We need a threaded port for the drain valve, low in the end wall of a heated washer tank.

The wall is 1.5 mm stainless sheet, with a hole of 26.2 mm whose centre is 27 mm above the track on which the tank slides. Inside, the tank's floor of 345 x 358 mm lies 14 mm below that centre. The track's guide stands just outside the wall and reaches 10 mm up, so nothing round that centre may have a radius over 17 mm there. The valve has a bore of 10 mm and a G1/2 male thread, 10.5 mm long, behind a 25 mm hexagon. Its shoulder must not stand more than 15 mm off the wall.

Water-based cleaner at up to 50 °C stands on it all day, at no more than 0.02 bar. The valve is turned by hand with about 1 N m, and is unscrewed now and then. The port must not leak at the wall. Quantity: 3,000 a year.

Sheet of 1.5 mm holds less than one turn of a G1/2 thread, which has a pitch of 1.8 mm. The thread needs a body of its own, turned from 304 bar so that it welds to the stainless wall without a coat.

The boss is 30 mm in diameter and 12 mm long. That covers the valve's 10.5 mm of thread, and leaves 4.5 mm of metal round it against distortion from the weld. With a radius of 15 mm it clears the track's guide by 2 mm. Its end face is wider than the valve's hexagon.

A spigot of 26 mm, as long as the wall is thick, centres it in the hole with 0.2 mm of play and ends flush inside, so it adds no rim of its own. The valve's bore still begins 9 mm above the tank's floor, so about 1.1 litres and the settled dirt stay behind, and must be tipped or wiped out. The thread runs right through, so tap and chips come out at the far end. The outer edges have 0.3 mm chamfers. Both mouths of the thread are drawn sharp, and need a countersink to 21.5 mm before tapping.

The model, in build123d:

```python
"""Drain boss. Origin: on the wall's outside, at the centre of its hole; z points away from the tank."""

from build123d import *

FRAME_SHEET = 1.5  # the tank's end wall
EDGE = 0.3  # chamfer on turned pieces
G12 = 20.955
BOSS_L, BOSS_SPIGOT = 12, 4  # the spigot is so much narrower than the boss
DRAIN_BOSS = 30


def turned(profile, mode=Mode.ADD):
    """A profile of (r, z) revolved about z."""
    with BuildSketch(Plane.XZ) as half:
        with BuildLine():
            Polyline(*profile, close=True)
        make_face()
    revolve(half.sketch, Axis.Z, mode=mode)


d = DRAIN_BOSS
bore = G12

r, spigot = d / 2, (d - BOSS_SPIGOT) / 2
with BuildPart() as boss:
    turned([(bore / 2, -FRAME_SHEET), (spigot - EDGE, -FRAME_SHEET), (spigot, EDGE - FRAME_SHEET), (spigot, 0), (r - EDGE, 0), (r, EDGE),
            (r, BOSS_L - EDGE), (r - EDGE, BOSS_L), (bore / 2, BOSS_L)])

result = boss.part
```
